The base carries a robot arm on a bench or wall and lets its cables in from behind. Heights are from the bench, on the arm's vertical axis.
- Bench: four M8 bolts on a 134 mm circle at 45° to the cable entry, and two Ø6 pins on that circle, square to it.
- Arm: a fixed hub, Ø54, seats at 43 mm with eight M6 screws from below on a 41 mm circle and a Ø3 dowel on that circle, toward the cable entry. A diamond-coated shim, 0.15 mm thick, lies under the hub and keeps it from slipping in a collision. Cables pass the hub's Ø22 bore and a nylon bush, which is pressed into a Ø24 hole in the base. A flange of Ø85 lies from 51 to 59 mm. A sensor plug goes in from below, 38 mm off the axis and square to the cable entry, on the left as seen from the rear panel.
- Seal sleeve: bore Ø101, from 59 to 66 mm. The turning ring outside it is Ø117.
- Rear panel: 66 × 56 mm, 102 mm behind the axis, centred at 30.5 mm, with M4 screws at ±27.5 and ±23 mm.
- Lid below: Ø121 and 2 mm thick, on foam squeezed to 1 mm, with five M3 button-head screws on a 112 mm circle. The arm breathes through a membrane vent in it.

A collision brings 395 N m, about the axis or across it. It is hosed down (IP65) and must also stay dry under 1 m of water (IP67). We need 2,000 a year.

At 2,000 a year a metal die pays, and the hollow opens downward and backward. I cast it in A356, harden it to T6 and machine every seat. The cable box has 1° of draft on each side.

With parallel walls in the inner room and the tunnel, the casting would shrink onto the die's cores and not release, so both have 2° of draft on each side. The room narrows by 0.9 mm a side up to its ceiling, and the tunnel by 2 mm a side on its way to the room. The tunnel's floor starts 8 mm above the bench at the panel and stays under 10 mm. From 9 mm it would rise about 0.5 mm into the lowest motor cable, whose underside is at 10.2 mm. Below the tunnel's mouth the panel's gasket still has 5.5 mm to bear on.

The hub seats on a floor 11.5 mm thick. Spot faces leave 10 mm under the screws' washers. Round the hub a Ø92 cup clears the Ø85 flange by 3.5 mm, and its wall runs up as a spigot for the sleeve.

The bench bolts sit in pockets 16 mm wide, cut into the flare, so their heads stay within the Ø149 foot. Each bears on 12 mm of metal, and 7.7 mm remains between pocket and inner room.

A tunnel, 52 mm wide at the panel, leads from there to that room. The lid lies in a recess 5.5 mm deep, so nothing touches the bench. A groove 20 mm wide and 1 mm deep under the box lets air out from there.

The model, in build123d:

```python
"""Base."""

import math
from collections import namedtuple
from build123d import *

SHOULDER_HEIGHT = 185  # floor to J2
BASE_HEIGHT = 59  # floor to the J1 seam
J1_SEAM = SHOULDER_HEIGHT - BASE_HEIGHT
STOCK = 1.5  # machining stock on castings
LEAD_IN = 0.5
STEP_THREAD = 7
PITCH = {2.5: 0.45, 3: 0.5, 4: 0.7, 5: 0.8, 6: 1.0, 12: 1.0, 25: 1.5}  # M12 x 1 and M25 x 1.5 are fine threads
CLEARANCE = {2.5: 2.9, 3: 3.4, 4: 4.5, 5: 5.5, 6: 6.6, 8: 9}
WASHER = {4: (9, 0.8), 5: (10, 1), 6: (12, 1.6)}  # ISO 7089, hardened
DRILL_ANGLE = 140
Dowel = namedtuple("Dowel", "piece d tight free")  # ISO 2338, with the hole that keeps it and the one that it clocks
DOWEL, RIM_DOWEL = Dowel("Dowel", 3, 2.97, 3.1), Dowel("Rim dowel", 2.5, 2.48, 2.6)  # the thinner one suits a torque ring's narrow rim


def evenly(count, start=0.0):
    return [(k + start) * 360 / count for k in range(count)]


class Drive:
    """One size of joint drive. z runs along its axis toward the output, from the seat in the link that holds it."""

    BRIM = 3  # flange of the flexspline
    FLEX_WALL = 0.5
    TRACK = 3  # half the diagonal of a crossed roller
    END_TURNS, INSULATION = 4.5, 1.5  # length of the potted end turns, and their least distance from bare metal
    AIR_GAP = 0.4
    SPRING_ROOM, SPRING_WIDTH = 2, 1.65  # fitted height of the nested wave washers, and the width of their strip
    DISC_FLOAT = 0.6  # of the brake disc's hub on its flat, each way
    LINER = 0.3  # PTFE sleeve in the cable tube
    PILOT_GROOVE = (0.8, 1.4)  # depth and width, for a 1 mm O-ring
    PILOT, HUB_PILOT = 1.5, 2.5
    SPOKE_ROOT = 1.1  # radius in the corners of the torque ring's windows
    MEMBRANE = 0.8  # rubber behind those windows, which keeps the grease in
    SPLINE_GROOVE, SPLINE_CORD, BEAD = 0.4, 0.8, 1.5  # depth of the groove in the circular spline's shoulder; its O-ring, or the free height of the membrane's bead
    SPIGOT = 7  # length of the seal land on a link that a hub drives
    SHIM, SHIM_WIDTH = 0.15, 5  # friction shim between hub and link, and how far it reaches inside the screws' circle
    LIP_LOAD, LIP_FRICTION = 0.1, 0.2  # the springless seals on rotor shaft and cable tube: N on a mm of lip, and its friction in grease
    SENSOR_GAP = 1.4  # from a face of the board to its encoder ring: the chip and 0.4 of air
    MOTOR_RING, MOTOR_RING_HUB, OUTPUT_RING = 2, 5.5, 3
    OUTPUT_PIECES = ("Torque ring", "Grease membrane", "Gauge foil", "Tube liner", "Harness tie", "Joint seal", "Wear sleeve", "Friction shim", "Cable bush")

    def __init__(self, size, kind="", **sizes):
        """kind names a second output for the same gear and motor."""
        self.size, self.kind = size, kind
        self.ratio, self.motor_nm, self.mean_nm = sizes["ratio"], sizes["motor_nm"], sizes["mean_nm"]
        self.gear_circle, self.spline_circle, self.link_circle = sizes["gear_circle"], sizes["spline_circle"], sizes["link_circle"]
        self.screw, self.link_screw = sizes["screw"], sizes["link_screw"]
        self.race, self.spline, self.wave = sizes["race"], sizes["spline"], sizes["wave"]
        self.flange, self.plate, self.seat_plate, self.link_plate = sizes["flange"], sizes["plate"], sizes["seat_plate"], sizes["link_plate"]
        self.body_d, self.stator_d, self.brake_d = sizes["body_d"], sizes["stator_d"], sizes["brake_d"]
        self.motor, self.brake = sizes["motor"], sizes["brake"]
        self.bearing, self.tube_bearing, self.seal = sizes["bearing"], sizes["tube_bearing"], sizes["seal"]
        self.cable_bore, self.tube_seat = sizes["cable_bore"], sizes["tube_seat"]
        self.tie_d, self.tie_post = sizes["tie_d"], sizes["tie_post"]
        self.ring_d, self.hub_d, self.ring, self.ring_t = sizes["ring_d"], sizes["hub_d"], sizes["ring"], sizes["ring_t"]
        self.hub_out = self.link_circle < self.spline_circle  # the link is screwed to the torque ring's hub, else to its rim
        self.front_mounted = size > 14  # screwed into its link through the gear, else from behind
        self.journal, self.bearing_d, self.bearing_w = self.bearing
        self.tube_d = self.tube_bearing[0]
        self.end_d = self.journal - 1
        self.flat = self.end_d / 2 - 0.6
        self.rotor_seat = self.journal + 2.5
        self.shaft_bore = self.tube_d + 0.8
        self.brake_circle = self.brake_d - 5
        self.coil_d = sizes.get("coil_d", self.stator_d - 5)  # over the end turns
        self.socket_r = self.coil_d / 2
        self.earth_r = (self.brake_d + self.body_d) / 4
        self.spline_pilot = sizes.get("spline_pilot", self.spline_circle - self.screw - 3)
        self.groove_width = 1.3 if self.front_mounted else 1.05
        self.mating_d = self.hub_d if self.hub_out else self.ring_d
        self.cup_d = self.ring_d + 7
        self.sleeve, self.sleeve_length = (1, self.SPIGOT) if self.hub_out else (0.5, self.ring_t)  # the joint seal's wear sleeve, on the link or on the ring's rim
        self.land_d = self.seal[0] - 2 * self.sleeve
        self.link_hole = sizes.get("link_hole", self.cable_bore + 2)
        self.gauge_r = self.spline_circle / 2 - 0.5 if self.hub_out else CAP_D / 2 + 4.5
        # forward of the seat
        self.gear = self.flange + self.plate
        self.race_face = self.gear + self.BRIM + self.race
        self.spline_face = self.race_face + 1 + self.spline
        self.wave_face = self.spline_face - 3
        self.wave_back = self.wave_face - self.wave
        self.shaft_front = self.wave_face - 3.5
        self.plate_back = self.flange - 2
        self.coil_recess = sizes.get("coil_recess", 0)  # size 25's long stator reaches into the bearing plate
        self.front_bearing = self.plate_back + self.coil_recess
        self.seal_seat = self.front_bearing + self.bearing_w + 1
        self.spline_shoulder = self.spline_face - self.PILOT - self.MEMBRANE
        self.ring_back = self.spline_shoulder + (self.MEMBRANE if self.hub_out else 0.2)
        self.web_face = self.spline_face + self.ring_t
        self.mate = self.spline_face + self.ring
        self.seam = self.spline_face if self.hub_out else self.web_face
        self.ring_face = self.mate - self.SHIM * self.hub_out
        self.tube_front = self.spline_face - self.PILOT + self.tube_seat
        self.bulkhead = self.mate + self.link_plate + STOCK  # the driven link's inner face
        self.plug_length = GAUGE_PLUG_LENGTHS[self.hub_out]
        self.gauge_top = self.web_face + GAUGE_SOCKET[2] + self.plug_length
        # behind the seat
        self.stator_front = self.front_bearing - self.INSULATION
        self.stator_back = self.stator_front - self.motor
        self.stack = self.motor - 2 * self.END_TURNS
        self.stack_back = self.stator_back + self.END_TURNS
        self.floor = self.stator_back - self.INSULATION
        self.rear_bearing = self.floor - self.bearing_w
        self.spring_seat = self.rear_bearing - self.SPRING_ROOM
        self.brake_seat = self.spring_seat - 1
        self.shoulder = self.brake_seat - 0.3
        self.rear = self.brake_seat - 1
        self.brake_back = self.brake_seat - self.brake
        self.board_face = self.brake_back - STANDOFF
        self.board_back = self.board_face - BOARD
        self.motor_ring = self.board_face + self.SENSOR_GAP
        self.shaft_back = self.motor_ring + self.MOTOR_RING - 0.2
        self.output_ring = self.board_back - self.SENSOR_GAP
        self.end_plate = self.board_back - STANDOFF
        self.tube_back = self.end_plate - self.tube_bearing[2]
        self.lane = self.end_plate - END_PLATE - self.tie_post - CLIP_T - self.tie_d / 2  # where the harness crosses behind the drive
        # The gear's holes: some take screws that close the drive, and the others mount it. The smallest drive is mounted between them.
        self.gear_angles = evenly(12) if self.front_mounted else evenly(8, 0.5)
        self.spline_angles = evenly(16 if self.front_mounted else 8, 0.5)
        self.own_angles = self.gear_angles[::3 if self.front_mounted else 1]
        self.mount_angles = sizes.get("mount_angles", [a for a in self.gear_angles if a not in self.own_angles])
        self.link_angles = sizes.get("link_angles", evenly(8, 0.5))
        self.dowel_angle = 45 if self.front_mounted else 180
        self.dowel_circle = sizes.get("dowel_circle", self.gear_circle)  # size 25's lies further in, where a drill's chuck passes the link's wall
        self.pilot_depth = sizes.get("pilot_depth", self.seat_plate + 2 * STOCK)  # size 25's bore runs on past the boss of a cover screw
        self.link_dowel = sizes.get("link_dowel", 270)
        # a rim's dowel stands midway between the rim's bore and the floor of its groove
        self.link_pin, self.link_pin_circle = (DOWEL, self.link_circle) if self.hub_out else (RIM_DOWEL, (self.hub_d + self.ring_d) / 2 - self.PILOT_GROOVE[0])
        # what the motor gives through the gear once it has overcome its two lip seals, and no more than the gear bears on average
        self.seal_nm = sum(self.LIP_LOAD * math.pi * d * self.LIP_FRICTION * d / 2000 for d in (self.journal, self.tube_d))
        self.rated_nm = round(min((self.motor_nm - self.seal_nm) * self.ratio * GEAR_EFFICIENCY, self.mean_nm), 1)

    def name(self, piece):
        return f"{piece} {self.size}" + self.kind * (piece in self.OUTPUT_PIECES)


GEAR_EFFICIENCY = 0.7
BOARD = 1.6
STANDOFF = 5
JointBoard = namedtuple("JointBoard", "name d bore notch_r standoff_circle encoder_d sensor pole sensor_r connector_r connectors")
LARGE_BOARD = JointBoard("large", 70, 26.5, 29, 52, 44.5, "iC-MU200", 2, 18.4, 29, {"out": 88, "aux": 123, "brake": 180, "gauge": 240, "in": 298})
SMALL_BOARD = JointBoard("small", 54, 16, 20, 35, 29, "iC-MU", 1.28, 11.25, 21, {"out": 90, "brake": 180, "gauge": 234, "in": 310})
END_PLATE = 5
CAP_D = 32
CLIP_T = 1
GAUGE_SOCKET = (6, 4.4, 3.2)
GAUGE_PLUG_LENGTHS = (5, 22)
GAUGE_HOLE = 8
S25 = Drive(25, ratio=120, gear_d=110, gear_circle=102, dowel_circle=97, screw=4, spline_d=85, spline_circle=77, pitch_d=63, race=17, spline=13, wave=14,
            flange=8, plate=4, body_d=90, stator_d=85, stator_bore=58, motor=30, brake_d=66, brake=15, bearing=(30, 42, 7), washers=(4, 0.35, 5, 2.9),
            shaft_seal=(40, 5), tube_bearing=(25, 32, 4), cable_bore=22, tube_seat=12, tie_d=17, tie_post=6, board=LARGE_BOARD,
            ring_d=85, hub_d=54, ring=16, ring_t=8, spokes=(8, 2.9, 27.5, 33.5), link_circle=41, link_screw=6, link_plate=10, seat_plate=8, seal=(103, 113, 6),
            pilot_depth=13, coil_d=77, coil_recess=4, motor_nm=2, brake_nm=1.6, brake_w=6, mean_nm=140, peak_nm=217, shock_nm=395)
SIZE_17 = dict(ratio=120, gear_d=80, gear_circle=74, screw=3, spline_d=60, spline_circle=54, pitch_d=43, race=13, spline=10, wave=12,
               flange=7, plate=3, body_d=66, stator_d=60, stator_bore=35, motor=21, brake_d=50, brake=12, bearing=(20, 32, 7), washers=(3, 0.3, 4, 2.9),
               shaft_seal=(28, 4), tube_bearing=(15, 21, 4), cable_bore=12, tube_seat=6, board=SMALL_BOARD, ring_t=6, seat_plate=6,
               motor_nm=0.47, brake_nm=0.4, brake_w=4, mean_nm=51, peak_nm=70, shock_nm=112)
S17 = Drive(17, **SIZE_17, tie_d=11, tie_post=17,  # its mounting screws go in through the torque ring's windows
            ring_d=94, hub_d=81, ring=10, spokes=(8, 2.6, 31, 40.2), link_circle=87, link_screw=3, link_plate=8, link_angles=evenly(8), link_dowel=247.5, link_hole=76, seal=(94, 101, 5))
Joint = namedtuple("Joint", "name drive host seat out face sense clock bore neck ring", defaults=(None, None))
J1 = Joint("J1", S25, "shoulder", Plane((J1_SEAM - S25.seam, 0, 0), (0, 1, 0), (1, 0, 0)),
           "base", Plane((0, 0, BASE_HEIGHT + S25.seam), (0, -1, 0), (0, 0, -1)), -1, 180, 111, (119, 8), (30, 126, 119.5, 117))
END_REACH = 72
FOOT_D, FOOT_HEIGHT, FOOT_BLEND, FLARE = 149, 12, 5, (65.5, 27)
FLOOR_CIRCLE, FLOOR_ANGLES, FLOOR_BOLT, FLOOR_DOWEL = 134, range(45, 360, 90), 8, 6
FLOOR_POCKET, FLOOR_POCKET_BACK, FLOOR_POCKET_CORNER = 16, 59.5, 5
BOX_BACK, BOX_WIDTH, BOX_HEIGHT, BOX_EDGE = 102, 70, 62, 5
EAR_SPAN, EAR_LENGTH, EAR_HEIGHT, EAR_LIFT = 106, 20, 22, 5
DIE_DRAFT, CORE_DRAFT = 2, 2  # degrees: over both sides of the cable box, and on each side of the inner room and the tunnel
BASE_ROOM_D, TUNNEL_WIDTH, TUNNEL_FLOOR, TUNNEL_TOP, TUNNEL_STEP, TUNNEL_CORNER = 104, 52, 8, 52, 64, 9  # at their mouths
LID_D = 121
LID_RECESS = 5.5
LID_CIRCLE = 112
LID_ANGLES = range(0, 360, 72)
PANEL_CENTRE = 30.5
PANEL_SCREWS = [(x, y) for x in (-27.5, 27.5) for y in (-23, 23)]
VENT_WAY = (20, 1)  # width and depth of the groove under the box, which lets air out of the lid's recess


def polar(d, angles):
    return [(d / 2 * math.cos(math.radians(a)), d / 2 * math.sin(math.radians(a))) for a in angles]


def chamfered(points):
    """A half section (r, z); a third number breaks that corner."""
    out = []
    for before, point, after in zip([points[-1], *points], points, [*points[1:], points[0]]):
        if len(point) == 2:
            out.append(point)
            continue
        for other in (before, after):
            run = math.dist(point[:2], other[:2])
            out.append(tuple(p + (o - p) * point[2] / run for p, o in zip(point[:2], other[:2])))
    return out


def half_section(points):
    return Face(Wire.make_polygon([(r, 0, z) for r, z in chamfered(points)]))


def revolved(points, place=Plane.XY):
    return place * Solid.revolve(half_section(points), 360, Axis.Z)


def rod(d, z0, z1, place=Plane.XY):
    return Solid.make_cylinder(d / 2, z1 - z0, place.offset(z0))


def facing(place, z, way):
    """The face at z of a place that looks up (1) or down (-1) its axis."""
    return Plane(place.offset(z).origin, place.x_dir, place.z_dir * way)


def turned_by(place, angle):
    return Plane(place.location * Rot(0, 0, angle))


Holes = namedtuple("Holes", "kind d depth face spots")


def holes(kind, d, depth, z, way, spots, place=Plane.XY):
    return Holes(kind, d, depth, facing(place, z, way), [(x, y * way) for x, y in spots])


def drilled(h):
    """Diameter and full depth of the drill that goes first."""
    if h.kind.startswith("tap"):
        return round(h.d - PITCH[h.d], 2), h.depth + 3 * PITCH[h.d]
    return (round(h.d - 0.2, 1), h.depth + 1) if h.kind.startswith("ream") else (h.d, h.depth)


def bore_all(listed):
    """Cuts the listed holes out of the part being built."""
    for h in listed:
        outline = [(0, 0.2), (h.d / 2, 0.2), (h.d / 2, -h.depth)]
        if h.kind in ("tap", "ream"):
            d, depth = drilled(h)
            outline += [(d / 2, -h.depth), (d / 2, -depth), (0, -depth - d / 2 / math.tan(math.radians(DRILL_ANGLE / 2)))]
        else:
            outline += [(0, -h.depth)]
        tool = revolved(outline)
        add([h.face.location * Pos(spot) * tool for spot in h.spots], mode=Mode.SUBTRACT)


def face_cut(joint, stock=0.0):
    """What is taken from the end of a link that a torque ring drives: seat of the wear sleeve, pilot and cable hole."""
    s, lead = joint.drive, () if stock else (LEAD_IN,)
    seam, mate, pilot, hole = s.seam - stock, s.mate - stock, s.mating_d / 2 - stock, s.link_hole / 2 - stock
    points = [(0, s.seam - 40), (END_REACH, s.seam - 40), (END_REACH, seam)]
    if s.hub_out:
        land, cup, tip = s.land_d / 2 + stock, s.cup_d / 2 - stock, seam - s.SPIGOT
        points += [(land, seam), (land, tip, *lead), (cup, tip), (cup, mate - s.HUB_PILOT), (pilot, mate - s.HUB_PILOT, *lead)]
    else:
        points += [(pilot, seam, *lead)]
    return points + [(pilot, mate), (hole, mate), (hole, s.bulkhead + STOCK), (0, s.bulkhead + STOCK)]


def ring_place(joint):
    return turned_by(joint.face, joint.clock)


def face_holes(joint):
    s, place = joint.drive, ring_place(joint)
    spots, depth = polar(s.link_circle, s.link_angles), s.link_plate + STOCK + 0.1
    mount = ("tap through", s.link_screw) if s is S17 else ("through", CLEARANCE[s.link_screw])
    listed = [holes(*mount, depth, s.mate, -1, spots, place), holes("ream through", s.link_pin.free, depth, s.mate, -1, polar(s.link_pin_circle, [s.link_dowel]), place)]
    if s.hub_out:
        listed += [holes("through", GAUGE_HOLE, depth + s.HUB_PILOT, s.mate - s.HUB_PILOT, -1, [(s.gauge_r, 0)], place),
                   holes("flat", WASHER[s.link_screw][0] + 1, STOCK, s.bulkhead, 1, spots, place)]
    return listed


PANEL_FACE = Plane((-BOX_BACK, 0, PANEL_CENTRE), (0, -1, 0), (-1, 0, 0))


def base_outside():
    with BuildPart() as body:
        with BuildSketch(Plane.XZ) as section:
            with BuildLine():
                neck, foot = (J1.ring[3] / 2, BASE_HEIGHT), (FOOT_D / 2 - 0.3, FOOT_HEIGHT)
                Polyline(neck, (neck[0] - 0.5, BASE_HEIGHT + 12), (0, BASE_HEIGHT + 12), (0, -STOCK), (FOOT_D / 2 + 0.1, -STOCK), foot)
                Spline(foot, FLARE, neck, tangents=((-0.6, 0.8), (-0.04, 1)))
            make_face()
            fillet(section.vertices().sort_by_distance(foot)[0], FOOT_BLEND)
        revolve(axis=Axis.Z)
        for length, width, height, edge in ((BOX_BACK - 30, BOX_WIDTH, BOX_HEIGHT, BOX_EDGE), (EAR_LENGTH, EAR_SPAN, EAR_HEIGHT, 2)):
            with BuildPart() as block:
                with BuildSketch(Plane.XY.offset(-STOCK)), Locations((-BOX_BACK - 5 + (length + 5) / 2, 0)):
                    Rectangle(length + 5, width)
                extrude(amount=height + STOCK, taper=DIE_DRAFT / 2)
                fillet(block.edges().group_by(Axis.Z)[-1].filter_by(Axis.X), edge)
    return body.part.solid()


def base_room():
    """What the die's cores form: the room narrows upward from the lid's seat, and the tunnel inward from the panel."""
    ceiling = BASE_HEIGHT - (S25.mate - S25.seam) - S25.link_plate - STOCK
    lean = math.tan(math.radians(CORE_DRAFT))
    mouth = BASE_ROOM_D / 2 + LID_RECESS * lean  # the room's radius at the bench
    with BuildPart() as room:
        revolve(half_section([(0, -5), (mouth + 5 * lean, -5), (mouth - ceiling * lean, ceiling, 3), (0, ceiling)]), Axis.Z)
        for top, back, front in ((ceiling - 0.5, TUNNEL_STEP, 0), (TUNNEL_TOP, BOX_BACK + 8, TUNNEL_STEP)):
            for x in (back, front):
                inset = (BOX_BACK - x) * lean
                with BuildSketch(Plane.YZ.offset(-x)), Locations((0, (top + TUNNEL_FLOOR) / 2)):
                    RectangleRounded(TUNNEL_WIDTH - 2 * inset, top - TUNNEL_FLOOR - 2 * inset, TUNNEL_CORNER - inset)
            loft(ruled=True)
    return room.part.solid()


def base_holes():
    return [*face_holes(J1), holes("through", CLEARANCE[FLOOR_BOLT], FOOT_HEIGHT + 0.1, 0, -1, polar(FLOOR_CIRCLE, FLOOR_ANGLES)),
            holes("ream", FLOOR_DOWEL, 7, 0, -1, polar(FLOOR_CIRCLE, (90, 270))), holes("tap", 3, STEP_THREAD + 1, LID_RECESS, -1, polar(LID_CIRCLE, LID_ANGLES)),
            holes("tap", 4, 7.5, 0, 1, PANEL_SCREWS, PANEL_FACE)]


with BuildPart() as base:
    add(base_outside())
    split(bisect_by=Plane.XY)
    split(bisect_by=PANEL_FACE, keep=Keep.BOTTOM)
    add([base_room(), revolved(face_cut(J1), J1.face), rod(LID_D + 1, -1, LID_RECESS)], mode=Mode.SUBTRACT)
    with BuildSketch(Plane.XY.offset(FOOT_HEIGHT)), PolarLocations(FLOOR_POCKET_BACK + 15, len(FLOOR_ANGLES), FLOOR_ANGLES[0]):
        RectangleRounded(30, FLOOR_POCKET, FLOOR_POCKET_CORNER)
    extrude(amount=BASE_HEIGHT, mode=Mode.SUBTRACT)
    with BuildSketch(), Locations(*[(EAR_LENGTH / 2 - BOX_BACK, side * (BOX_WIDTH / 2 + 15)) for side in (-1, 1)]):
        Rectangle(EAR_LENGTH + 4, 30)
    extrude(amount=EAR_LIFT, mode=Mode.SUBTRACT)
    with BuildSketch(), Locations((-BOX_BACK, 0)):
        Rectangle(BOX_BACK, VENT_WAY[0])
    extrude(amount=VENT_WAY[1], mode=Mode.SUBTRACT)
    bore_all(base_holes())

result = base.part
```
